We need 200,000 of these a year: the underside of a drone's hollow front arm, which is also its landing leg. Datum in mm: x outward from the rotor axis along the arm, z from the ground.
- Foot at z 0, near x 8. Landing load 15 N upward; sideways knocks too.
- The arm's pod is open below at z 26.2, with a 20.0 bore that narrows to 19.8 at z 32.4. The beam's opening, at z 27.5, is 11 wide at x −14 and narrows to 10 at x −48.
- Lower rotor bearing: 7 × 3, z 24.8 to 27.8.
- Motor: 8.5 diameter, x −11.2 to −31.2, axis z 33.25, to be clamped against the arm. Its pinion, 3.4 across, turns at x −10.4 to −7.4.
- A gear's teeth turn above z 34.3; its hub, 4.9 across, comes down to z 27.85.
- A guard's peg enters from outside, through a socket in the arm that is 9.2 wide, above z 30.1.
- Screws, 1.4, at (−9.7, ±5.6) and (−34.75, 0), into bosses of the arm that end at z 26.2 and 29.7.
- Dry ground, 0 to 40 °C.

Sideways knocks are the hard case. 15 N at the foot is 15 × 26.2 = 393 N mm where the leg meets the pod, too much to leave to three small screws. Two wings therefore reach 6.2 mm up into the pod's bore, and the leg carries on between them as a box, open on its outer side, to z 30. Over that height the knock pushes on the pod's wall with 393 / 6.2 = 63 N at the wings' top and, with its own 15 N added, 78 N at the rim.

Leg and cover are one ABS moulding. The leg tapers from 11 mm wide to 8.6 mm at the foot and is cored from above down to z 15.5, which hollows out its thickest part. Just below the core the leg is still solid and 3.2 mm thick, so a slight sink mark can show there.

The beam's floor is 1 mm thick. Its two cradles are bored 0.06 mm under the motor's can, and ribs along the sides stiffen the cover from x −30 to −11.6, so that tightening the screws grips the motor. End stops keep the motor from creeping. The bearing seat stands in the middle of a shallow dish and is 6.96 mm across, for a light push fit.

CAD program (CadQuery, mm):

```python
"""Front arm cover."""

import math
import cadquery as cq

WALL = 1.0
DRAFT = 1.0  # walls
BOSS_DRAFT = 0.6  # bosses, ribs and cores
ARM_CLEAR = 1.6
FRONT_ARM = 54  # hinge to rotor
ARM_W = 13
ARM_Z = 27.5
POD_D, POD_Z = 22, 26.2
BLOCK = [(0, 7.4), (-12.8, 7.4), (-14, 6.2)]
ROOT_WALL = 1.5  # the beam's sides thicken toward the hinge
SLOT_FIRST = 19
SLOT_PITCH = 6.3
SOCKET_W = 9.2
SOCKET_Z = (30.1, 34.3)
LID_D, LID_Z = 18.6, 23.8
LEG_TOP, LEG_FOOT = (6.6, 9.4, 11, 11), (7.1, 7.9, 8.7, 8.6)  # inner face, edge, crown, width
LEG_CORE = [((7.65, 8.9, 9.95, 6.8), SOCKET_Z[0] + 0.3), ((7.9, 8.5, 9, 5.8), 15.5)]
LEG_BOX = (6, 5.8, SOCKET_Z[0] - 0.1)  # the leg runs on up into the pod and ties both wings: inner face, half width, top
WING_Z, WING_X = 32.4, -7  # the cover's spigot in the pod
RING_L = 6
POD_SCREW, BEAM_SCREW = (-9.7, 5.6), -(SLOT_FIRST + 2.5 * SLOT_PITCH)
CRADLES = (-15.8, -(SLOT_FIRST + 1.5 * SLOT_PITCH))
MOTOR_D = 8.5
MOTOR_L = 20
MOTOR_SQUEEZE = 0.06  # the cradles of arm and cover are this much under the can, and the cover's screws draw them shut
MOTOR_X, MOTOR_Z = -11.2, 33.25  # the motor lies in the arm: the pod is too low to stand it up
BEARING = (3, 7, 3)  # 683
LOW_BEARING_Z = 24.8
TOWER_D = 9.2
LEAN = math.tan(math.radians(DRAFT))
SIDES = (1, -1)


def rect(x0, x1, y0, y1):
    return [(x0, y0), (x1, y0), (x1, y1), (x0, y1)]


def prism(points, z0, z1, draft=DRAFT):
    """The four-sided outline at z0, drawn to z1 and leaning in by the draft."""
    lean = (z1 - z0) * math.tan(math.radians(draft))
    mid_x, mid_y = sum(x for x, _ in points) / 4, sum(y for _, y in points) / 4
    leaned = [(x - lean * math.copysign(1, x - mid_x), y - lean * math.copysign(1, y - mid_y)) for x, y in points]
    return (
        cq.Workplane("XY", origin=(0, 0, z0))
        .polyline(points).close()
        .workplane(offset=z1 - z0)
        .polyline(leaned).close()
        .loft(ruled=True)
    )


def post(at, root, tip, d, draft):
    """A boss along z, d across at its tip."""
    high = tip - root
    return cq.Workplane(obj=cq.Solid.makeCone(d / 2 + high * math.tan(math.radians(draft)), d / 2, high, cq.Vector(*at, root)))


def pin(at, z0, z1, d):
    return cq.Workplane("XY", origin=(*at, z0)).circle(d / 2).extrude(z1 - z0)


def turned(points):
    """A body of revolution from (radius, height) about z."""
    return cq.Workplane("XZ").polyline(points).close().revolve(360, (0, 0, 0), (0, 1, 0))


def channel_half(length, x):
    """Half the width between the beam's sides, at their lower edge."""
    start = BLOCK[-1][0]
    return ARM_W / 2 - WALL - (ROOT_WALL - WALL) * max(0, (start - x) / (start + length - RING_L))


def edge(x):
    return channel_half(FRONT_ARM, x) - 0.2


def leg_section(sizes, z):
    inner, side, crown, width = sizes
    return (
        cq.Workplane("XY", origin=(0, 0, z))
        .moveTo(inner, -0.94 * width / 2)
        .lineTo(side, -width / 2)
        .threePointArc((crown, 0), (side, width / 2))
        .lineTo(inner, 0.94 * width / 2)
        .close()
        .val()
    )


def leg_loft(*sections):
    return cq.Workplane(obj=cq.Solid.makeLoft([leg_section(sizes, z) for sizes, z in sections], True))


half, plate = ARM_W / 2 - WALL - 0.2, ARM_Z + WALL
riser, bore_d, tail = BLOCK[-1][0], POD_D - 2 * WALL - 2 * (WING_Z - POD_Z) * LEAN, RING_L - 0.6 - FRONT_ARM

cover = turned([(0, LID_Z), (LID_D / 2 - 0.8, LID_Z), (LID_D / 2 - 0.1, LID_Z + 0.7), (LID_D / 2, POD_Z), (0, POD_Z)])
cover = cover.union(
    cq.Workplane("XY", origin=(0, 0, POD_Z - WALL))
    .polyline([(-5, 7.25), (-12.4, 7.25), (riser, half), (riser, -half), (-12.4, -7.25), (-5, -7.25)])
    .close()
    .extrude(WALL)
    .edges(cq.selectors.BoxSelector((-12.5, -8, POD_Z - 2), (-12.3, 8, POD_Z + 1)))
    .fillet(1)
)
cover = cover.union(leg_loft((LEG_TOP, POD_Z), (LEG_FOOT, 0.5)))
cover = cover.union(leg_loft((LEG_FOOT, 0.5), ((LEG_FOOT[0] + 0.2, LEG_FOOT[1] - 0.1, LEG_FOOT[2] - 0.3, LEG_FOOT[3] - 1), 0)))

# Two wings and the box between them take a knock on the leg into the pod; floor of the beam and bearing seat
spigot_body = post((0, 0), POD_Z, WING_Z - 0.3, bore_d - 0.18, DRAFT).union(post((0, 0), WING_Z - 0.3, WING_Z, bore_d - 0.5, 28))
cover = cover.union(spigot_body.intersect(prism(rect(WING_X, 12, -12, 12), POD_Z, WING_Z)))
inner, wide, top = LEG_BOX
cover_dish = turned([
    (0, LID_Z + WALL),
    (LID_D / 2 - 1.6, LID_Z + WALL),
    (LID_D / 2 - 1.1, LID_Z + 1.5),
    (LID_D / 2 - 0.9, POD_Z + 0.1),
    (LID_D / 2 - 0.6, POD_Z + 0.1),
    (LID_D / 2 - 0.52, WING_Z + 0.1),
    (0, WING_Z + 0.1),
])
cover = cover.cut(cover_dish.cut(prism(rect(inner, 13, -wide, wide), LID_Z, top)))
(_, mouth, _, span), _ = LEG_CORE[0]
cover = (
    cover.cut(leg_loft(*LEG_CORE))
    .cut(prism(rect(mouth - 0.3, 13, -span / 2, span / 2), POD_Z, WING_Z, -BOSS_DRAFT))
    .cut(prism(rect(5, 13, -SOCKET_W / 2, SOCKET_W / 2), top, WING_Z, -DRAFT))
)
cover = cover.union(
    cq.Workplane("XY", origin=(riser, 0, POD_Z)).box(1.1, 2 * half, plate - POD_Z, centered=(False, True, False))
).union(
    cq.Workplane("XY", origin=(0, 0, ARM_Z))
    .polyline([(riser, half), (tail, edge(tail)), (tail, -edge(tail)), (riser, -half)])
    .close()
    .extrude(WALL)
)
cover = cover.union(pin((0, 0), LID_Z + 0.5, LOW_BEARING_Z + BEARING[2], TOWER_D))
seat_r, seat_top = (BEARING[1] - 0.04) / 2, LOW_BEARING_Z + BEARING[2]
cover = cover.cut(turned([
    (0, LID_Z),
    (2.7, LID_Z),
    (2.7, LOW_BEARING_Z),
    (seat_r, LOW_BEARING_Z),
    (seat_r, seat_top - 0.3),
    (seat_r + 0.3 * math.tan(math.radians(35)), seat_top),
    (0, seat_top),
]))

# Cradles that clamp the motor, ribs along the sides that stiffen the cover under it, and the end stops
for x in CRADLES:
    cover = cover.union(prism(rect(x - 0.6, x + 0.6, 0.1 - edge(x), edge(x) - 0.1), plate, MOTOR_Z - 1.2, BOSS_DRAFT))
for s in SIDES:
    for x0, x1, foot in ((CRADLES[1] - 1.6, riser + 0.5, plate), (riser + 0.2, MOTOR_X - 0.4, POD_Z)):
        corners = [(x, s * (edge(x) - inset)) for x, inset in ((x0, 0.15), (x1, 0.15), (x1, 1.2), (x0, 1.2))]
        cover = cover.union(prism(corners, foot, plate + 1.8, BOSS_DRAFT))
cover = cover.union(prism(rect(MOTOR_X + 0.02, MOTOR_X + 1.1, -3, 3), POD_Z - 0.2, MOTOR_Z - 2.6, BOSS_DRAFT))
cover = cover.union(
    cq.Workplane("XY", origin=(MOTOR_X - MOTOR_L - 1.25, 0, plate)).box(1, 3.6, 1.7, centered=(False, True, False))
)
motor_room = (
    cq.Workplane("YZ", origin=(MOTOR_X + 0.05, 0, MOTOR_Z))
    .circle((MOTOR_D - MOTOR_SQUEEZE) / 2)
    .extrude(-(MOTOR_L + 0.3))
)
cover = cover.cut(motor_room)
cover = cover.union(post((BEAM_SCREW, 0), ARM_Z, ARM_Z + 2.2, 4.8, DRAFT))
cover = cover.cut(pin((BEAM_SCREW, 0), ARM_Z, ARM_Z + 1.2, 3)).cut(pin((BEAM_SCREW, 0), ARM_Z, ARM_Z + 3, ARM_CLEAR))
for s in SIDES:
    cover = cover.cut(pin((POD_SCREW[0], s * POD_SCREW[1]), LID_Z, POD_Z, ARM_CLEAR))

result = cover
```
